- Left side frame of a powered exoskeleton: houses the hip drive and joins it to a tube behind the waist.
- Datum: hip axis; heights run outward from the drive's inner face.
- Rear tube: 17.9 mm diameter, parallel to the hip axis, 120 mm above and 136 mm behind it. Its end lies between heights −98 and −80.
- Drive: two bearings, 44 mm outside, heights 30.8 to 40.8. Gear flange, 61 mm, seats at 27.5 on six M2 screws on a 56 mm circle. A motor shield presses into an 83.6 mm bore.
- Belt bracket: two M4 screws, 56 mm above the axis, 20 and 34 mm behind it, face at height 14.
- A 4.2 mm cable runs from tube to drive.
- Arm cover: plastic, bonded over the arm's open side; the cable lies in it.
- Inner cover: closes the drum's open end at height 7, on an O-ring and three snap barbs.
- Hip cap: turns with the output in front of the drum, on a rim seal in the drum's step and an O-ring on its nose at height 42. A block on the drum's front wall stops it 35° back and 125° forward of standing.
- Also in the drum: the gear's 3 mm dowel, a 4 mm encoder read head, the 6 mm spigot of the clock spring that leads the wires on to the cap, the 4.6 mm stem of the stop button's switch, and the cable's 5.6 mm grommet.
- Load: 19 Nm peak about the hip axis, either way.
- Outdoors, rain.
- 5,000 a year.

Drum, arm and tube socket have to be one stiff piece, and 5,000 a year pays for a die, so I cast it in A380. The arm sweeps up and round behind the waist as a shell, open toward the body so that the die can form it. The cable lies in the plastic cover that closes this side, and dips into the shell only where it leaves the socket and beside the drum. The shell's wall is 1.3 mm and thickens toward the socket. Six full-depth ribs, 1.5 to 2.8 mm, zigzag along it as a truss against twist. The 19 Nm bends the arm where it lies flat; where it slopes inward at 42°, up to 19 × sin 42° = 12.7 Nm twists it.

The drum's wall is about 1.7 mm, and 1.0 mm where the seat of the inner cover's O-ring is cut into its rim. Bearing seat, gear face and shield bore are machined in one set-up, which keeps them on one axis.

The socket takes 18 mm of tube, bonded and cross-pinned. The bond alone sees 19,000 / 9 / (π × 18 × 18) = 2.1 MPa. A 9 mm hole in its side lets the cable out.

The two bracket bosses would stand alone in a thin shell, so three ribs tie them to the drum and the rim.

The part in CadQuery (millimetres):

```python
"""Left hip frame. X points down, Y backward and Z outward, from the hip axis at the drive's inner face. The drum's functions also serve the knee's drum, which belongs to another part."""

import math
import cadquery as cq

RAKE, KNEE_ZERO = 10, 8  # when the wearer stands, the hip lug points this far forward and the knee lug this far back
HIP_STOPS, KNEE_STOPS = (-35, 125), (-1, 133)
SHIELD_LAND = (9.6, 14)
SHIELD_TOP = 23.4
DUCTS, DUCT_RIB = {0: 22, 131: 9, 229: 9}, 1.4  # the leads' ways past the rotor: angle from the neck, width
RIM_Z = 7  # the drum's open end
FLANGE_Z, WALL_Z, DECK_Z = 25, 27.5, 29.5  # ring gear's flange; the two faces of the drum's front wall
HUB_Z = 40.8
NOSE_Z = 42
OUTPUT_BEARING = (35, 44, 5)
RING_PCD = 56
RING_FLANGE_D = 61
RING_HOLE = (2.2, 3.9)
DOWEL = 3
SCREW_ANGLES = range(30, 360, 60)
STOP_RIB = 3
STOP_FOOT = DECK_Z + 0.8
READER_R = 33.2
READER_D = 4
SPIGOT_PLAY = 0.15
CORD_ROOM = (0.76, 1.5)
SNAP_ANGLES = (60, 180, 300)
SNAP_Z = (15.4, 17.4)
SNAP_POCKET = (25, 0.45)
INLET_Z, INLET_TILT = 15.2, 18  # where the harness enters a drum
DRUM_WALL = 1.7
DRAFT = 1.5
HIP = dict(r=43.5, seam=29.5, step=28, part=14, lug=52, neck=150, middle=-RAKE - sum(HIP_STOPS) / 2, swing=(HIP_STOPS[1] - HIP_STOPS[0]) / 2, stator=(68, 8),
           cone=[(43.2, 34), (37, 39.8)], inside=[(41.85, 33.4), (36.25, 38.65)], block=(35.5, 40.6, 33.4, 6))
KNEE = dict(r=38.5, seam=27, step=27, part=RIM_Z, lug=55, neck=222, middle=KNEE_ZERO + sum(KNEE_STOPS) / 2, swing=(KNEE_STOPS[1] - KNEE_STOPS[0]) / 2, stator=(60, 10),
            cone=[(38.2, 34.5)], inside=[(36.85, 33.8)], block=(23.4, 31.1, 36, 15))
SIZES = {"hip": HIP, "knee": KNEE}
FLEX_AT = (28.9, 185)
FLEX_HOLE = 6
BUTTON_ANGLE = -79
BUTTON_Z = 19
SWITCH_STEM = (4.6, 1.6)
GROMMET_D = 5.6
FRAME_WALL, FRAME_RIM, FRAME_BEND = 1.3, 2.2, (HIP["part"], 27, 50, 42)  # parting: height, where it starts to turn inward, radius, angle
TUBE_AT, SOCKET_Z, SOCKET_DEPTH = (-120, 136), -98, 18  # socket for the rear tube
FRAME_ROWS = [(-12, -34, 6, 36, 15, 6.5), (-34, -21, -14, 43, 15, 6.5), (-50, -3, -36, 50, 15, 6), (-72, 11, -58, 53, 15, 5.6), (-94, 21, -77, 56, 12.5, 5.6),
              (-113, 38, -90, 64, 11.5, 5.6), (-126, 66, -98, 80, 11.5, 5.6), (-133, 98, -103, 102, 11.5, 5.6), (-134, 122, -106, 122, 11.5, 5.6), (-134, 136, -106, 136, 11, 3.5),
              (-132, 143, -108, 143, 10, 3.5), (-128, 148, -112, 148, 7, 3), (-123, 150, -117, 150, 3, 2)]
FRAME_RIBS, RIB_T = [(-64, 52), (-100, 28), (-91, 62), (-124, 66), (-102, 88), (-131, 100), (-106, 114)], (1.5, 1.9, 2.6, 2.8, 2.8, 2.4)  # a full-depth truss against twist; the harness lies in the cover
FRAME_ROOT = (0, 0, 0, 0.1, 0.3, 0.4, 0.6, 0.8, 1.3, 1.5, 1, 0)  # row by row, the wall grows by this toward the socket, and the rims by twice this
BRACKET_SCREWS = [(-56, 20), (-56, 34)]
BOSS_RIB, BOSS_RIB_ANGLES = (30, 1), ((-20, 230), (-10,))  # reach, thickness at the tip; they tie both bracket bosses to the drum, and the front one to the rim
FRAME_TUBE = (18, 1, 70)


def polar(r, angle):
    return r * math.cos(math.radians(angle)), r * math.sin(math.radians(angle))


def slant(angle):
    return math.tan(math.radians(angle))


def stack(parts):
    """Several bodies on one stack, to be cut or joined in one go."""
    bodies = cq.Workplane()
    for part in parts:
        bodies.add(part)
    return bodies


def spun(part, angle):
    """The part, turned about the Z axis."""
    return part.rotate((0, 0, 0), (0, 0, 1), angle)


def turned(profile):
    """The solid of a half section (radius, z)."""
    return cq.Workplane("XZ").polyline(profile).close().revolve(360, (0, 0, 0), (0, 1, 0))


def peg(x, y, d, z0, z1, draft=DRAFT):
    """A round boss or pin, d across at z0, that narrows toward z1."""
    return turned([(0, z0), (d / 2, z0), (d / 2 - abs(z1 - z0) * slant(draft), z1), (0, z1)]).translate((x, y, 0))


def pad(x, y, length, width, z0, z1, draft=DRAFT):
    """A block, length x width at z0, that narrows toward z1."""
    less = abs(z1 - z0) * slant(draft)
    return (
        cq.Workplane("XY", origin=(x, y, z0))
        .rect(length, width)
        .workplane(offset=z1 - z0)
        .rect(length - 2 * less, width - 2 * less)
        .loft(ruled=True)
    )


def rod(at, along, d, length):
    return cq.Workplane(cq.Plane(origin=at, normal=along)).circle(d / 2).extrude(length)


def blend(rows, x):
    """The row at x, on curves that pass through the given rows and never overshoot them."""
    rates = [[(v - u) / (b[0] - a[0]) for u, v in zip(a, b)] for a, b in zip(rows, rows[1:])]
    slopes = [rates[0], *([2 * p * q / (p + q) if p * q > 0 else 0 for p, q in zip(a, b)] for a, b in zip(rates, rates[1:])), rates[-1]]
    k = max([0, *(i for i in range(len(rows) - 1) if rows[i][0] <= x)])
    h = rows[k + 1][0] - rows[k][0]
    t = (x - rows[k][0]) / h
    return [(1 + 2 * t) * (1 - t) ** 2 * a + t * (1 - t) ** 2 * h * p + t * t * (3 - 2 * t) * b + t * t * (t - 1) * h * q for a, b, p, q in zip(rows[k], rows[k + 1], slopes[k], slopes[k + 1])][1:]


def level(bend, y, lift=0.0):
    """Height of a parting that runs flat, turns inward round an arc and runs on straight; lift is measured square to it."""
    z, start, radius, angle = bend
    reach, rise = polar(radius + lift, 90 - angle)
    if y - start > reach:
        return z - radius + rise - (y - start - reach) * slant(angle)
    return z - radius + math.sqrt((radius + lift) ** 2 - max(y - start, 0) ** 2)


def under(bend):
    """All that lies on the inner side of such a parting."""
    at = lambda y: (y, level(bend, y))
    turn = bend[1] + polar(bend[2], 90 - bend[3])[0]
    return (
        cq.Workplane("YZ")
        .moveTo(*at(bend[1]))
        .threePointArc(at((bend[1] + turn) / 2), at(turn))
        .lineTo(*at(turn + 200))
        .lineTo(-300, at(turn + 200)[1])
        .lineTo(*at(-300))
        .close()
        .extrude(500, both=True)
    )


def skin(rows, bend, side, full, wall=0.0, rim=None, count=28):
    """The smooth body through rows on one side of the parting, which it passes by 1 mm. full: 2 gives an ellipse, 4 a fuller section. With wall: the room inside it."""
    run = [0.0]
    for a, b in zip(rows, rows[1:]):
        run.append(run[-1] + max(math.dist((*a[k:k + 2], level(bend, a[k + 1])), (*b[k:k + 2], level(bend, b[k + 1]))) for k in (0, 2)))
    table, sections = [(s, *row) for s, row in zip(run, rows)], []
    unit = [(c / (m := (abs(c) ** full + abs(s) ** full) ** (1 / full)), s / m) for c, s in (polar(1, 15 * k) for k in range(13))]
    for k in range(count + 1):
        row, ahead = blend(table, run[-1] * k / count), blend(table, run[-1] * k / count + 0.1)
        a, b = cq.Vector(*row[:2]), cq.Vector(*row[2:4])
        across = (b - a).normalized()
        lean = [max(abs(across.cross((cq.Vector(*ahead[i:i + 2]) - p).normalized()).z), 0.7) for i, p in ((0, a), (2, b))]
        inset = [min((wall if rim is None else rim) / v, (b - a).Length / 2 - 1) for v in lean]
        a, b, high = a + across * inset[0], b - across * inset[1], max(row[4 if side > 0 else 5] - wall, 0.5) + 1

        def point(u, v):
            p = (a + b) * 0.5 + across * (u * ((b - a).Length / 2 - slant(2 * DRAFT) * v * high))
            return cq.Vector(p.x, p.y, level(bend, p.y, side * (v * high - 1)))

        ways = [(point(u, 0.01) - point(u, 0)) * (27 * u) for u in (1, -1)]
        crown = cq.Edge.makeSpline([point(*p) for p in unit], tangents=ways, parameters=list(range(13)), scale=False)
        base = cq.Edge.makeSpline([point(u / 3, 0) for u in range(-3, 4)], parameters=list(range(7)))
        sections.append(cq.Wire.assembleEdges([crown, base]))
    return cq.Workplane(obj=cq.Solid.makeLoft(sections))


STOCK = 0.4  # left on cast faces that are machined
NOSE_R, LIP_R, DECK_BORE = 23.7, 21, OUTPUT_BEARING[1] / 2


def stop_angle(size):
    return SIZES[size]["middle"] + 180


def reader_angle(size):
    return SIZES[size]["neck"] - 12


def drum_bore(size):
    return SIZES[size]["r"] - DRUM_WALL


def cheek(first, last, z0, z1, way):
    """A stop rib between two radii. Its face lies on the X axis, and its body on that side of it."""
    lean = abs(z0 - STOP_FOOT) * slant(1)
    return pad((first + last) / 2, way * STOP_RIB / 2, last - first, STOP_RIB + 2 * lean, z0, z1, 1)


def stop_block(size):
    """Two cheeks and a web, cast on the drum's front wall."""
    first, last, top, half = SIZES[size]["block"]
    x, y = polar(last, half)
    web = pad(x + 0.15, 0, 1.2, 2 * y - STOP_RIB - 1, DECK_Z - 0.5, top - 0.3, 1)
    return web.union(stack(spun(cheek(first, last, DECK_Z - 0.5, top, -way), way * half) for way in (1, -1)))


def drum_outside(size):
    j = SIZES[size]
    r = lambda z: j["r"] - abs(z - j["part"]) * slant(1)
    foot = [(r(z), z) for z in sorted({RIM_Z, j["part"]})]
    step = [(r(j["step"] - 0.5), j["step"] - 0.5), (r(j["step"]) - 0.5, j["step"]), (j["r"] - 2.2, j["step"]), (j["r"] - 2.3, DECK_Z)]
    reach = NOSE_R + 1
    return (
        turned([(0, RIM_Z), *foot, *step, (NOSE_R + 0.4, DECK_Z), (NOSE_R, NOSE_Z + STOCK), (0, NOSE_Z + STOCK)])
        .edges(cq.selectors.BoxSelector((-reach, -reach, DECK_Z - 0.1), (reach, reach, DECK_Z + 0.1), boundingbox=True))
        .fillet(0.6)
        .union(spun(stop_block(size), stop_angle(size)))
    )


def drum_room(size):
    """The motor's room as cast, with a foot for each rib of the shield. The knee's corner is filled behind the step that its cap overlaps."""
    bore = drum_bore(size)
    corner = {"hip": [(bore - 0.45, WALL_Z - 1.6), (bore - 2.6, WALL_Z + 0.4), (RING_FLANGE_D / 2 + 1.1, WALL_Z + 0.4)], "knee": [(bore - 0.4, SHIELD_TOP + 0.4), (bore - 2.9, WALL_Z)]}[size]
    room = turned([(0, RIM_Z), (bore - 0.1, RIM_Z), *corner, (RING_FLANGE_D / 2 + 0.5, WALL_Z), (RING_FLANGE_D / 2 + 0.1, WALL_Z - STOCK),
                   (DECK_BORE - STOCK + 0.2, WALL_Z - STOCK), (DECK_BORE - STOCK - 0.2, HUB_Z - STOCK), (LIP_R, HUB_Z - STOCK), (LIP_R - 0.1, NOSE_Z + 1), (0, NOSE_Z + 1)])
    for angle, width in DUCTS.items():
        half = math.degrees(math.asin((width + DUCT_RIB) / 2 / bore))
        room = room.cut(stack(spun(pad(bore - 1, 0, 3.4, 2.4, WALL_Z + 1, SHIELD_TOP, 2), angle + way * half) for way in (1, -1)))
    return room


def cord_seat(size):
    return drum_bore(size) - SPIGOT_PLAY + CORD_ROOM[0]


def snap_centre(size):
    """How far from the axis the cutter of a snap pocket stands."""
    return drum_bore(size) + SNAP_POCKET[1] - SNAP_POCKET[0] / 2


def inlet(size):
    """The harness's grommet, with the neck along X; Z points out of the drum."""
    return cq.Location((SIZES[size]["r"] + 0.5, 0, INLET_Z)) * cq.Location((0, 0, 0), (0, 1, 0), 90 - INLET_TILT) * cq.Location((0, 0, 0.7))


def drum_cuts(size):
    """What is machined in a drum: the ring gear's face, the bearing seat (44 H6), the seats of both O-rings and of the shield, pockets for the cover's barbs, and holes for harness, screws, dowel and read head."""
    seat, neck = cord_seat(size), SIZES[size]["neck"]
    cuts = [turned([(0, WALL_Z - 1), (RING_FLANGE_D / 2 + 0.5, WALL_Z - 1), (RING_FLANGE_D / 2 + 0.5, WALL_Z), (DECK_BORE + 0.3, WALL_Z), (DECK_BORE, WALL_Z + 0.3), (DECK_BORE, HUB_Z), (0, HUB_Z)])]
    cuts += [turned([(0, RIM_Z), (seat + 0.3, RIM_Z), (seat, RIM_Z + 0.3), (seat, RIM_Z + CORD_ROOM[1]), (0, RIM_Z + CORD_ROOM[1])])]
    cuts += [spun(cq.Workplane(obj=rod((0, 0, 1), (0, 0, -1), GROMMET_D, 7).val().moved(inlet(size))), neck)]
    cuts += [rod((0, 0, RIM_Z), (0, 0, 1), 2 * drum_bore(size), SHIELD_LAND[1] + 0.5 - RIM_Z), rod((0, 0, NOSE_Z), (0, 0, 1), 2 * NOSE_R + 2, 1)]
    cuts += [rod((*polar(snap_centre(size), neck + a), SNAP_Z[0]), (0, 0, 1), SNAP_POCKET[0], SNAP_Z[1] - SNAP_Z[0]) for a in SNAP_ANGLES]
    cuts += [turned(countersunk(*RING_HOLE, DECK_Z, WALL_Z - 1)).translate((*polar(RING_PCD / 2, stop_angle(size) + a), 0)) for a in SCREW_ANGLES]
    cuts += [rod((*polar(r, a), WALL_Z - 2.5), (0, 0, 1), d, 5) for r, a, d in ((RING_PCD / 2, stop_angle(size), DOWEL), (READER_R, reader_angle(size), READER_D))]
    return stack(cuts)


def countersunk(d, head, top, bottom):
    return [(0, top), (head / 2, top), (d / 2, top - (head - d) / 2), (d / 2, bottom), (0, bottom)]


def socket(outside, z0):
    return peg(*TUBE_AT, outside, z0, SOCKET_Z, 1)


def frame_rib(a, b, thick):
    along = (cq.Vector(*b) - cq.Vector(*a)).normalized()
    sections = []
    for lift, half in ((-4, thick / 2 - 4 * slant(1)), (20, thick / 2 + 20 * slant(1))):
        corners = [cq.Vector(*p) + along * end + cq.Vector(-along.y, along.x) * (half * way) for p, end, way in ((a, -2, 1), (b, 2, 1), (b, 2, -1), (a, -2, -1))]
        ends = [level(FRAME_BEND, p[1]) + lift for p in (a, b, b, a)]
        sections.append(cq.Wire.makePolygon([cq.Vector(p.x, p.y, z) for p, z in zip(corners, ends)], close=True))
    return cq.Workplane(obj=cq.Solid.makeLoft(sections, True))


def bracket_boss(at, angles):
    (reach, tip), root = BOSS_RIB, 35
    rib = pad(reach / 2, 0, reach, tip + 2 * (root - HIP["part"]) * slant(1), root, HIP["part"], 1)
    return peg(*at, 8.6, root, HIP["part"]).union(stack(spun(rib, angle).translate((*at, 0)) for angle in angles))


def hip_frame_casting():
    inward, bore = under(FRAME_BEND), peg(*TUBE_AT, FRAME_TUBE[0] - 2 * STOCK + 0.3, SOCKET_Z, -30, 0.8)
    ring, head = socket(23.6, -30).cut(bore), pad(TUBE_AT[0], TUBE_AT[1] + 11, 60, 40, -30, SOCKET_Z, 1).cut(bore)
    rows = [(x0 + step.x, y0 + step.y, x1 - step.x, y1 - step.y, high - more, deep)
            for (x0, y0, x1, y1, high, deep), more in zip(FRAME_ROWS, FRAME_ROOT) for step in [cq.Vector(x1 - x0, y1 - y0).normalized() * (2 * more)]]
    haunch = turned([(0, 0), (HIP["r"] - 0.15, 0), (HIP["r"] + 0.3, HIP["step"] - 2.4), (HIP["r"] + 3.3, HIP["step"] + 0.6), (HIP["r"] + 3.5, 40), (0, 40)])  # it carries the arm's roof under the rim seal
    band = turned([(0, RIM_Z), (HIP["r"] - (HIP["part"] - RIM_Z) * slant(1), RIM_Z), (HIP["r"], HIP["part"] - 3), (HIP["r"], HIP["part"]), (0, HIP["part"])])
    room = skin(rows, FRAME_BEND, 1, 3.2, FRAME_WALL, FRAME_RIM).cut(stack([haunch, ring, head, *map(bracket_boss, BRACKET_SCREWS, BOSS_RIB_ANGLES)]))
    for rib in zip(FRAME_RIBS, FRAME_RIBS[1:], RIB_T):
        room = room.cut(frame_rib(*rib))
    return (
        skin(FRAME_ROWS, FRAME_BEND, 1, 3.2)
        .cut(stack([inward, peg(0, 0, 2 * HIP["r"] + 1.2, HIP["step"] + 3, HIP["step"], 8)]))
        .cut(room.solids().filter(lambda s: s.Volume() > 200))
        .union(stack([drum_outside("hip"), ring.intersect(inward)]))
        .union(band.intersect(pad(0, FRAME_BEND[1] + 20, 100, 40, 0, DECK_Z, 0)))  # the drum is straight only where the parting dips across it
        .cut(drum_room("hip"))
    )


BRACKET_HOLE, SOCKET_PIN_Z, SOCKET_WAY = 9.5, SOCKET_Z + 8, (9, -54)  # depth; cross pin; diameter and height of the cable way into the socket


def make_left_hip_frame():
    return (
        hip_frame_casting()
        .cut(drum_cuts("hip"))
        .cut(rod((*TUBE_AT, SOCKET_Z), (0, 0, 1), FRAME_TUBE[0], SOCKET_DEPTH))
        .cut(rod((TUBE_AT[0] - 15, TUBE_AT[1], SOCKET_PIN_Z), (1, 0, 0), 3.97, 30))
        .cut(rod((TUBE_AT[0], TUBE_AT[1] - 15, SOCKET_WAY[1]), (0, 1, 0), SOCKET_WAY[0], 9))
        .cut(stack(rod((x, y, HIP["part"]), (0, 0, 1), 4, BRACKET_HOLE) for x, y in BRACKET_SCREWS))
        .cut(rod((*polar(HIP["r"] + 1, BUTTON_ANGLE), BUTTON_Z), (*polar(-1, BUTTON_ANGLE), 0), SWITCH_STEM[0], 4.5))  # for the switch's stem
        .cut(rod((*polar(*FLEX_AT), FLANGE_Z - 1), (0, 0, 1), FLEX_HOLE, 7))  # for the clock spring's spigot
    )


result = make_left_hip_frame()
```
